Twelve pistons of a pipette hang on one bar, and this shaft keeps that bar level. It stands in two plastic lugs, each 3 mm thick with a 3.95 mm bore, whose outer faces are 58 mm apart; measured from the lower outer face, a greased sleeve with a 4.0 mm bore, 30.5 mm long, slides between 4.4 and 53.4 mm and should have no more than 0.02 mm of play, while uneven piston drag presses it sideways with up to 3 N at each end. The shaft must stay in place through repeated steam cycles at 121 °C, although the lugs may relax. Yearly need: 3,000.

Play decides this part, so it is turned from 303 stainless and then ground to 3.985 mm. That leaves 0.015 mm in the sleeve, and stainless steel stands the steam.

The same diameter runs from end to end, so it can be ground in one pass. In the 3.95 mm lugs it has 0.035 mm of press. Because plastic lugs can relax when hot, I don't rely on the press alone. Two grooves, 3.2 mm in diameter and 0.7 mm wide, take E-clips just inside the lugs, and each clip stops the shaft in one direction. The clips are 0.6 mm thick and still clear the sleeve by about 0.6 mm at the bottom of its travel.

The length of 58 mm ends flush with the lugs, and 0.3 mm chamfers start the shaft in their bores. Side loads of 3 N bend it by only a few thousandths of a millimetre.

The part in OpenSCAD (millimetres):

```openscad
// Guide shaft. Ground, pressed into the frame's lugs and grooved for two E-clips

$fn = 96;

GUIDE_D = 4;
GUIDE_PLAY = 0.015;
GUIDE_L = 58;
LUG_T = 3;
E_CLIP_D = 3.2;
E_GROOVE_W = 0.7;
E_GROOVES = [LUG_T + 0.1, GUIDE_L - LUG_T - 0.1 - E_GROOVE_W];
CHAMFER = 0.3;

module shaft() {
    r = (GUIDE_D - GUIDE_PLAY) / 2;
    rotate_extrude()
        difference() {
            polygon([
                [0, 0],
                [r - CHAMFER, 0],
                [r, CHAMFER],
                [r, GUIDE_L - CHAMFER],
                [r - CHAMFER, GUIDE_L],
                [0, GUIDE_L]
            ]);
            for (z = E_GROOVES)
                translate([E_CLIP_D / 2, z])
                    square([GUIDE_D / 2, E_GROOVE_W]);
        }
}

shaft();
```
